Design the pinion that takes the swing motor's torque down to the centre gear. All heights are below the motor's flange face. The motor shaft is 35 mm, with its shoulder at 9, its end at 65 and a 10 × 8 key, 50 long. The centre gear has 75 teeth of module 2.5, lies at 130 to 152, and its axis is 125 mm away. A 6010 bearing (50 × 80 × 16) sits in the housing at 99 to 115, held there on both sides. Below it the housing is bored 72, with a floor at 151; above it the motor's adapter is bored 72 too. The pinion is fitted from above. It turns at up to 3,250 rpm and carries 65 N m at peak, in oil at the toothed end. The motor's own bearings must not be forced. 400 a year.

A centre distance of 125 with 75 teeth of module 2.5 leaves 25 teeth. Their tips measure 67.5 mm and pass the 72 bore. At peak the tooth force is 65 / 0.031 = 2.1 kN, modest for hobbed, case-hardened 16MnCr5.

The teeth lie far below the shaft's end, so the piece becomes a sleeve 138 long, from 11 to 149 below the flange. Only its own bearing locates it endways; the motor shaft keeps it from tilting. The 50 mm journal lies close above the teeth, between a shoulder of 55.5 and a circlip groove. The bore is 35.04, so the motor shaft slides in it, and the top stops 2 mm short of the shaft's shoulder. Nothing then pushes the motor's shaft endways.

The 22 mm face overlaps the centre gear by 19. Above the journal the hub drops to 49, so the bearing slides on freely. The keyway runs right through and can be broached in one pass; it leaves about 2 mm of wall at its corners under the circlip groove.

The part in FreeCAD (millimetres):

```python
"""Pinion 1. z = 0 is its toothed end, 149 below the motor's flange face, and z points up toward the motor."""

import math
import FreeCAD as App
import Part
from FreeCAD import Vector

Z = Vector(0, 0, 1)


def polar(r, angle):
    return Vector(r * math.cos(math.radians(angle)), r * math.sin(math.radians(angle)), 0)


SLIP = 0.04
MOTOR_KEY = {19: (6, 6, 3.5), 35: (10, 8, 5)}  # by diameter: width, height, depth in the shaft
CIRCLIP = {15: (14.3, 1.1, 1, 19), 35: (33, 1.6, 1.5, 41), 50: (47, 2.15, 2, 57), 60: (57, 2.15, 2, 69), 52: (55, 2.15, 2, 46), 62: (65, 2.15, 2, 54),
           28: (28.8, 1.3, 1.2, 24.6), 47: (48.2, 1.6, 1.5, 43.6)}
MOTOR_1_SEAT = 468
MOTOR_SHOULDER = 9
BACKLASH = 0.1
MODULE, TEETH, FACE, BORE, HUB, LENGTH = 2.5, 25, 22, 35, 50, 138
PINION_GAP = 2
BEARING = {"61820": (100, 125, 13), "6012": (60, 95, 18), "61807": (35, 47, 7), "6902": (15, 28, 7), "6007": (35, 62, 14),
           "6205": (25, 52, 15), "61816": (80, 100, 10), "22206": (30, 62, 20), "6010": (50, 80, 16), "6001": (12, 28, 8)}
PINION_BEARING = 353
PINION_JOURNAL = [PINION_BEARING + z - MOTOR_1_SEAT + MOTOR_SHOULDER + PINION_GAP + LENGTH for z in (0, BEARING["6010"][2])]


def revolved(points):
    """A round body from its half section in the XZ plane."""
    return Part.Face(Part.makePolygon(points + points[:1])).revolve(Vector(0, 0, 0), Z, 360)


def turned(start, outside, inside, edge=0.5):
    """A stepped round body from (diameter, up to z) outside and inside, with its outer corners chamfered."""
    def stairs(steps):
        return [Vector(d / 2, 0, z) for (d, end), begin in zip(steps, [start] + [s[1] for s in steps]) for z in (begin, end)]

    corners, points = stairs(outside) + stairs(inside)[::-1], []
    for k, p in enumerate(corners):
        a, b = p - corners[k - 1], corners[(k + 1) % len(corners)] - p
        broken = a.cross(b).y < 0 and min(a.Length, b.Length) > 2 * edge + 0.6
        points += [p - a * (edge / a.Length), p + b * (edge / b.Length)] if broken else [p]
    return revolved(points)


def groove_for(d, z):
    """The ring to cut from a shaft for a circlip that bears on a face at z, from above it."""
    groove, width = CIRCLIP[d][:2]
    ring = Part.makeCylinder(d / 2 + 1, width, Vector(0, 0, z))
    return ring.cut(Part.makeCylinder(groove / 2, width, Vector(0, 0, z)))


def keyway_top(d, keys):
    return d / 2 + keys[d][1] - keys[d][2] + 0.3


def keyway(d, z0, z1, keys):
    w = keys[d][0] / 2
    return Part.makeBox(keyway_top(d, keys), 2 * w, z1 - z0, Vector(0, -w, z0))


def half_tooth(r, pitch_r, module):
    """Half the angle that a 20 degree involute tooth covers at radius r."""
    pressure = math.radians(20)
    there = math.acos(min(pitch_r * math.cos(pressure) / r, 1))
    return math.degrees((math.pi * module / 2 - BACKLASH) / (2 * pitch_r) + math.tan(pressure) - pressure - math.tan(there) + there)


def tooth_flank():
    """Root, middle and tip of one side of a tooth: (radius, angle from the tooth's middle)."""
    pitch_r = MODULE * TEETH / 2
    return [(r, half_tooth(r, pitch_r, MODULE)) for r in (pitch_r + f * MODULE for f in (-1.25, -0.1, 1.1))]


def between_flanks(flank):
    left, right = ([polar(r, s * a) for r, a in flank] for s in (1, -1))
    return Part.Face(Part.Wire([
        Part.Arc(*left).toShape(),
        Part.LineSegment(left[2], right[2]).toShape(),
        Part.Arc(*right[::-1]).toShape(),
        Part.LineSegment(right[0], left[0]).toShape(),
    ]))


def pinion_1_blank():
    """Its own bearing alone locates it: the motor's shaft slides in the bore (F7), and its shoulder stays clear."""
    tip_d = MODULE * (TEETH + 2)
    blank = turned(0, [(tip_d, FACE), (HUB + 5.5, PINION_JOURNAL[0]), (HUB, PINION_JOURNAL[1] + 8), (HUB - 1, LENGTH)], [(BORE + SLIP, LENGTH)])
    return blank.cut(groove_for(HUB, PINION_JOURNAL[1]))


# The seam of the round faces lies in a tooth gap and in the keyway
blank = pinion_1_blank().rotated(Vector(0, 0, 0), Z, 180 / TEETH)

gap = between_flanks([(r, 180 / TEETH - a) for r, a in tooth_flank()]).extrude(Z * FACE)
gaps = [gap.rotated(Vector(0, 0, 0), Z, (k + 0.5) * 360 / TEETH) for k in range(TEETH)]

result = blank.cut(gaps).cut(keyway(BORE, 0, LENGTH, MOTOR_KEY)).removeSplitter()
Part.show(result)
```
